We need a ring that holds the outer race of a crossed-roller bearing in its housing, at the top of a walking robot's leg. The bearing is 60 × 76 × 8. Take the housing's lower face as zero, up positive: the race's lower face lies at +1 mm inside a Ø76 seat, and a shoulder holds it from above. The housing is Ø96 outside and has eight M3 threads, 7 mm deep, on Ø85. A retainer of Ø64 turns inside the ring and reaches down to -5 mm; screw heads below that turn with it. The leg can tilt the bearing with 160 Nm about each of two square axes at once. The race must be gripped without play, whatever the depths of seat and bearing within tolerance. Dry indoor use. Make 400 a year.

To grip the race every time, the ring must touch the bearing before it touches the housing. A spigot of Ø75.8 stands 1.2 mm above the flange. With the race 1 mm inside, a 0.2 mm gap is left above the flange, which must be stiff enough to keep it open. The screws pull 5 mm outside the edge that bears on the race, at about Ø75, and so tip the flange's rim, 9.5 mm from that edge, toward the housing. With a flange of 3.8 mm, the rim would meet it at only 2π × 71000 × 3.8³ × ln(94 / 71) × (0.2 / 9.5) / (12 × 5) = 2.4 kN, or 0.3 kN a screw. Of any further pull, the bearing would get about half.

The two torques add to √(160² + 160²) = 226 Nm. Taken by the eight screws alone, the most loaded one sees 4 × 226 / (8 × 0.085) = 1.3 kN, against about 2.3 kN for a countersunk M3 8.8 screw, 80% of the usual proof load. That holds only while the gap is open. With the rim on the housing as a fulcrum, the race pushes with 4 × 226 / (8 × 0.075) = 1.5 kN, and the screw of a 3.8 mm flange would see 0.3 + 1.2 × 9.5 / 4.5 = 2.8 kN, which is too much.

So the flange is 9.5 mm thick, with M3 × 16 screws tightened to about 1.9 kN each, midway between the race's 1.5 kN and the 2.3 kN allowed. The gap then closes only at 0.3 × (9.5 / 3.8)³ = 4.7 kN a screw; with 7 mm it would close at 0.3 × (7 / 3.8)³ = 1.9 kN, just as the screws are tight. At 1.9 kN the rim rises by 0.2 × 1.9 / 4.7 = 0.08 mm, which leaves 0.12 mm for the tolerances of seat and bearing. The screws reach 16 - 9.7 = 6.3 mm into the threads. There is room: the nearest thing below, the leg's cable, passes 17 mm under the housing, and when the leg spreads, the flange's lower edge passes the pelvis by 0.9 mm. With 10 mm it would pass by only 0.5 mm.

The piece is round, so it is turned, from 7075, and then drilled. The flange is Ø94 and 9.5 mm thick, with countersinks that keep the heads flush. The 71 mm bore clears the turning retainer by 3.5 mm all round.

The part in FreeCAD (millimetres):

```python
"""Yaw clamp. Up is positive, but z = 0 lies 39 mm above the housing's lower face."""

import math
import FreeCAD as App
import Part
from FreeCAD import Vector

NIP = 0.2
CLEAR = {2.5: 2.9, 3: 3.4, 4: 4.5, 5: 5.5, 6: 6.6}  # ISO 273 medium
CRADLE_TOP = -23
CRADLE_FLOOR = 7
YAW_BEARING = (60, 76, 8)
YAW_CLAMP = (94, 85, 9.7)  # outside, screw circle, and thickness with the gap; stiff enough to keep that gap open


def polar(r, angle):
    return r * math.cos(math.radians(angle)), r * math.sin(math.radians(angle))


def circle_of(count, diameter):
    return [polar(diameter / 2, 360 * k / count) for k in range(count)]


def spun(profile):
    """Revolves (diameter, z) corners about z."""
    points = [Vector(d / 2, 0, z) for d, z in profile]
    face = Part.Face(Part.makePolygon(points + points[:1]))
    return face.revolve(Vector(0, 0, 0), Vector(0, 0, 1), 360)


def countersunk(body, points, size, start, end):
    """Clearance holes with a seat for ISO 10642."""
    depth = 1.12 * size - CLEAR[size] / 2
    tools = []
    for x, y in points:
        base = Vector(x, y, start)
        tools.append(Part.makeCylinder(CLEAR[size] / 2, end - start, base))
        tools.append(Part.makeCone(1.12 * size, CLEAR[size] / 2, depth, base))
    return body.cut(tools)


def clamp_profile(seat, outside, low, top, race):
    """A ring whose spigot bears on a bearing's outer ring, while its face stays clear of the housing."""
    way = math.copysign(0.3, top - low)
    return [(seat - 5, race), (seat - 0.2, race), (seat - 0.2, low), (outside, low), (outside, top - way), (outside - 0.6, top), (seat - 5, top)]


YAW_TOP = CRADLE_TOP - CRADLE_FLOOR  # of the bearing that carries the leg
YAW_LOW = YAW_TOP - YAW_BEARING[2]
CRADLE_FOOT = YAW_LOW - 1


def yaw_clamp_screws():
    return circle_of(8, YAW_CLAMP[1])


def yaw_clamp_profile():
    return clamp_profile(YAW_BEARING[1], YAW_CLAMP[0], CRADLE_FOOT - NIP, CRADLE_FOOT - YAW_CLAMP[2], YAW_LOW)


piece = spun(yaw_clamp_profile())
piece = countersunk(piece, yaw_clamp_screws(), 3, CRADLE_FOOT - YAW_CLAMP[2], CRADLE_FOOT)

result = piece
Part.show(result)
```
